At the upper end of a transformer's outer winding, the last turns must stay clear of the bobbin's flange and four sleeved leads must be held. The room there lies between an insulating barrier, 36.8 mm sideways and 47.1 mm forward of the coil's axis, and the winding's outside at 46.2 and 57 mm. The leads rise parallel to the axis at x = -26.25, -18.75, -11.25 and -3.75 mm, and 47.2, 53.5, 54 and 55 mm in front of it; their sleeves measure 2.3, 3.9, 3.9 and 2.3 mm. The circuits need 12.6 mm of creepage between them, of which the barrier's edge gives 0.6 mm and an equal margin on the inner winding half of the rest. The coil is later soaked in resin; 8,000 are made a year.

Creepage fixes the width: 12.6 less 0.6 leaves 12 mm for two margins, so this one is 6 mm. A moulded ring would need slots for the leads and would hold them loosely. Tape wound up together with the winding's layers grows to the same height as the wire and stops the end turns from slipping towards the flange.

The same tape is the leads' anchor. It is wound tight round each sleeve, so the finished ring has four holes that match the sleeves exactly, 2.3 mm for the two ends and 3.9 mm for the two looped taps. Every sleeve has tape outside it, about 0.8 mm for all but the leftmost lead, which lies deeper. The tape takes up the resin, which then locks sleeves, tape and winding together, so a tug on a lead doesn't reach the first turn.

The model, in CadQuery:

```python
"""Primary lead margin."""

import cadquery as cq

PITCH = 7.5
SECONDARY = (36.2, 46.5, 3, 11)  # innermost, as a primary wound outside draws less inrush
PRIMARY = (46.2, 57, 4.5, 21)
BARRIER_T = 0.6
MARGIN = 6
BLOCK_X = [-3 * PITCH, -PITCH, 3 * PITCH]
POLE_X = [x + side * PITCH / 2 for x in BLOCK_X for side in (-1, 1)]  # 0, 380, 400, 420 V in; 0, 230 V out
LEADS = {  # pole, volts, amps, legs, sleeve_d, y, free_length
    "Secondary": [(5, 0, 2.74, 1, 2.6, -37.3, 30), (6, 230, 2.74, 1, 2.6, -43, 28)],
    "Primary": [(1, 0, 1.8, 1, 2.3, -47.2, 28), (2, 380, 1.8, 2, 3.9, -53.5, 31),
                (3, 400, 1.71, 2, 3.9, -54, 32), (4, 420, 1.63, 1, 2.3, -55, 32)],
}


def bulged(x, y, bulge, radius, grow=0):
    """Outline of a winding: flat in the windows, bulging outside them."""
    outline = (
        cq.Workplane("XY")
        .moveTo(x, y - bulge)
        .threePointArc((0, y), (-x, y - bulge))
        .lineTo(-x, -(y - bulge))
        .threePointArc((0, -y), (x, -(y - bulge)))
        .close()
        .val()
    )
    outline = outline.fillet2D(radius, outline.Vertices())
    if grow:
        outline = outline.offset2D(grow)[0]
    return cq.Workplane("XY").add(outline).toPending()


def layer(outside, inside, height, leads=()):
    ring = outside.extrude(height / 2, both=True).cut(inside.extrude(height / 2, both=True))
    for pole, _, _, _, sleeve_d, y, _ in leads:  # the tape is wound tight round each sleeve, as its strain relief
        sleeve = (
            cq.Workplane("XY")
            .center(POLE_X[pole - 1], y)
            .circle(sleeve_d / 2)
            .extrude(height / 2, both=True)
        )
        ring = ring.cut(sleeve)
    return ring


leads = LEADS["Primary"]

result = layer(bulged(*PRIMARY), bulged(*SECONDARY, BARRIER_T), MARGIN, leads)
```
